Design the sheet for the 85 mm iron core of a servo motor's rotor, which turns at up to 3,000 rpm and passes on 34 N m at peak. The core shrinks on a shaft seat of 45.04 with a keyway 8 wide whose floor is 19.5 from the axis. It carries eight flat-backed magnets a row, 28 wide and 6 thick in the middle, under a 0.5 band that finishes at 90 across. There are two rows, and the second must sit 7.5 degrees round from the first to cut cogging. A pole carries 1.8 mWb. The surrounding stator sheet has a bore of 92, and the year's output takes 255,000 rotor sheets.

The stator's bore leaves a slug of 92, and this sheet fits inside it, so the same die stamps it from the same 0.5 M400-50A strip with no extra steel.

Eight flats lie 45 - 0.5 - 6 = 38.5 from the axis. Ribs 0.8 high between them leave 28.2 for each 28 mm magnet and set its place for gluing.

The bore is 45, 0/-0.075, which gives 0.04 to 0.115 of shrink on the nominal seat. A tang 7.9 wide enters the keyway and fixes the angle. It stands 3.75 degrees off a pole's centre, so turning half the sheets over gives the 7.5 degree offset from one shape.

Eight holes of 8 at radius 30.5 take out weight and inertia. They leave 4 of iron on each side, so even half a pole's flux makes only 0.9 mWb / (8 x 85) = 1.3 T there.

The part in FreeCAD (millimetres):

```python
"""Rotor lamination."""

import FreeCAD as App
import Part
from FreeCAD import Vector
from math import acos, cos, radians, sin, tan

LAMINATION_T = 0.5
POLES, SKEW, CORE_FLAT, CORE_RIB_H = 8, 7.5, 38.5, 0.8
MAGNET_W = 28
CORE_BORE = 45
CORE_HOLE = 8
CORE_HOLE_R = 30.5
TANG_FIT = 7.9
TANG_H = 2.5


def polar(radius, angle):
    return radius * cos(radians(angle)), radius * sin(radians(angle))


def spun(point, angle):
    """A corner (x, y, radius) turned about the origin."""
    c, s = polar(1, angle)
    return (point[0] * c - point[1] * s, point[0] * s + point[1] * c, *point[2:])


def rounding(before, corner, after):
    """Start, middle and end of the arc that rounds a corner (x, y, radius)."""
    p = Vector(corner[0], corner[1], 0)
    a = (Vector(before[0], before[1], 0) - p).normalize()
    b = (Vector(after[0], after[1], 0) - p).normalize()
    half, radius = acos(a.dot(b)) / 2, corner[2]
    return p + a * (radius / tan(half)), p + (a + b).normalize() * (radius / sin(half) - radius), p + b * (radius / tan(half))


def outline(corners):
    """A face through corners (x, y) or, rounded, (x, y, radius)."""
    runs = [rounding(corners[k - 1], c, corners[(k + 1) % len(corners)]) if len(c) > 2 else (Vector(c[0], c[1], 0),) for k, c in enumerate(corners)]
    edges = []
    for run, following in zip(runs, runs[1:] + runs[:1]):
        if len(run) > 1:
            edges.append(Part.Arc(*run).toShape())
        if (run[-1] - following[0]).Length > 1e-6:
            edges.append(Part.makeLine(run[-1], following[0]))
    return Part.Face(Part.Wire(edges))


POLE_ANGLES = [SKEW / 2 + k * 360 / POLES for k in range(POLES)]
POLE_SEAT = [(CORE_FLAT + CORE_RIB_H, -MAGNET_W / 2 - 0.1, 0.3), (CORE_FLAT, -MAGNET_W / 2 - 0.1), (CORE_FLAT, MAGNET_W / 2 + 0.1), (CORE_FLAT + CORE_RIB_H, MAGNET_W / 2 + 0.1, 0.3)]
CORE_OUTLINE = [spun(corner, angle) for angle in POLE_ANGLES for corner in POLE_SEAT]
CORE_HOLES = [polar(CORE_HOLE_R, angle) for angle in POLE_ANGLES]


def core_bore():
    x0, x1, y = CORE_BORE / 2 - TANG_H, CORE_BORE / 2 + TANG_H, TANG_FIT / 2
    tang = outline([(x0, -y, 0.5), (x1, -y), (x1, y), (x0, y, 0.5)])
    bore = Part.makeCylinder(CORE_BORE / 2, LAMINATION_T)
    return bore.cut(tang.extrude(Vector(0, 0, LAMINATION_T)))


# the tang is half the skew off a pole, so that the rear half of the stack is the same piece turned over
lamination = outline(CORE_OUTLINE).extrude(Vector(0, 0, LAMINATION_T))
lamination = lamination.cut(core_bore())
for x, y in CORE_HOLES:
    lamination = lamination.cut(Part.makeCylinder(CORE_HOLE / 2, LAMINATION_T, Vector(x, y, 0)))

result = lamination
Part.show(result)
```
